A toy quadcopter's battery lies in an open frame. Two equal crossbars under the frame carry it, and the electronics box hangs from them.

Datum: the middle of the bar, with y along it.

- Above: frame sockets at y = ±16 mm, gripping circle 4.78 mm, for studs 3.2 mm high. The frame's rails are 7.8 mm wide.
- Between the rails, from y = -12.1 to 12.1, a soft pouch cell 23 mm wide rests on the bar. Nothing may press into it.
- Below: the box's studs, 4.82 mm in diameter and 3.2 mm high, enter at y = ±16.
- Thickness at most 5 mm, to keep the box off the floor.
- Load: cell and box weigh 26.5 g; in a 1.6 g climb that is 0.21 N a bar. They must not drop off in rough flying, yet a child must be able to part them.
- 200,000 a year.

The bar has to grip at its ends and be harmless in the middle. I mould it in ABS as a five-stud plate, 39.8 x 7.8 x 3.9 mm, with studs only at the two ends, so the pouch lies on a smooth face.

The end studs are 4.82 mm, 0.04 mm over the frame's sockets. I estimate 16 N a stud, far above the 0.21 N load, yet a child can peel the bar off end by end. The sockets below are 4.78 mm as well, so the box's studs get the same interference from the ribs and hollow pins.

Round the end studs the roof is 0.95 mm. In the middle 24 mm no stud stiffens it, so there it is 1.4 mm. The price is that the middle sockets are too shallow to seat a stud, and none is needed there. The pin gate sits on an end stud, away from the cell.

The part in CadQuery (millimetres):

```python
"""Bearer. Smooth between its end studs, where the battery lies. The bar runs along x here, which is the brief's y; its underside lies on z = 0."""

import cadquery as cq

DRAFT = 0.6
GRIP = 0.02  # finished interference on ribs, for fits that part by hand; a rib is a groove in the steel, cut shallow and deepened to this after trial shots
PITCH = 8
WIDTH = 7.8
PLATE = 3.9
STUD_D = 4.8
TIGHT_STUD_D = STUD_D + GRIP  # twice the hold, where cell and controller hang from the frame
STUD_H = 3.2
STUD_LEAD = 0.3  # lead-in
STUD_CORE_D, STUD_CAP = 2.6, 1.2  # studs are cored from below
GATE_D, GATE_DISH_D, GATE_DISH = 1, 2, 0.3
SOCKET = STUD_D - GRIP
POCKET = 2.95
BRICK_WALL, BRICK_RIB = 1.15, 1
POCKET_W = WIDTH - 2 * BRICK_WALL
BEARER_ROOF = 1.4
PIN_D, PIN_BORE = PITCH - SOCKET, 1.4  # hollow pins between the sockets


def row(count):
    return [(k - (count - 1) / 2) * PITCH for k in range(count)]


def stud(diameter=STUD_D):
    return cq.Workplane("XY").circle(diameter / 2).extrude(STUD_H).faces(">Z").edges().chamfer(STUD_LEAD)


def stud_core():
    """From the pocket's roof: room for the tip of the stud below, and the core of the stud above."""
    tip = STUD_H - POCKET + 0.05
    room = cq.Solid.makeCone(SOCKET / 2 - 0.01, SOCKET / 2 - 0.01 - tip, tip)
    core = cq.Solid.makeCone(STUD_CORE_D / 2, STUD_CORE_D / 2 - 0.1, PLATE + STUD_H - STUD_CAP - POCKET)
    return cq.Workplane(obj=room).union(cq.Workplane(obj=core))


def gate_dish():
    """The dish round a pin gate, below a stud's top."""
    return cq.Workplane("XY").circle(GATE_DISH_D / 2).circle(GATE_D / 2).extrude(-GATE_DISH)


def row_clutch(count):
    """What grips the studs in a pocket: hollow pins between them, and ribs on the walls."""
    xs = row(count)
    places = [(x, 0) for x in xs]
    ribs = (
        cq.Workplane("XY")
        .pushPoints(places)
        .rect(BRICK_RIB, 2 * SOCKET)
        .extrude(POCKET)
        .union(
            cq.Workplane("XY")
            .pushPoints([(xs[0] - SOCKET / 2, 0), (xs[-1] + SOCKET / 2, 0)])
            .rect(SOCKET, BRICK_RIB)
            .extrude(POCKET)
        )
        .cut(cq.Workplane("XY").pushPoints(places).circle(SOCKET / 2).extrude(POCKET))
    )
    pins = (
        cq.Workplane("XY")
        .pushPoints([(x, 0) for x in row(count - 1)])
        .circle(PIN_D / 2)
        .circle(PIN_BORE / 2)
        .extrude(POCKET)
    )
    return ribs.union(pins)


def plate(count, studded=None, stud_d=STUD_D):
    """A single-row plate standing on z = 0; its second stud carries the gate."""
    studs = [x for k, x in enumerate(row(count)) if studded is None or k in studded]
    length = (count - 1) * PITCH
    body = cq.Workplane("XY").rect(length + WIDTH, WIDTH).extrude(PLATE, taper=DRAFT)
    for x in studs:
        body = body.union(stud(stud_d).translate((x, 0, PLATE)))
    pocket = cq.Workplane("XY").rect(length + POCKET_W, POCKET_W).extrude(POCKET).cut(row_clutch(count))
    body = body.cut(pocket)
    for x in studs:
        body = body.cut(stud_core().translate((x, 0, POCKET)))
    return body.cut(gate_dish().translate((studs[1], 0, PLATE + STUD_H)))


# thicker roof
roof = (
    cq.Workplane("XY", origin=(0, 0, POCKET))
    .rect(3 * PITCH, POCKET_W)
    .extrude(-(BEARER_ROOF - (PLATE - POCKET)))
)

result = plate(5, studded=(0, 4), stud_d=TIGHT_STUD_D).union(roof)
```
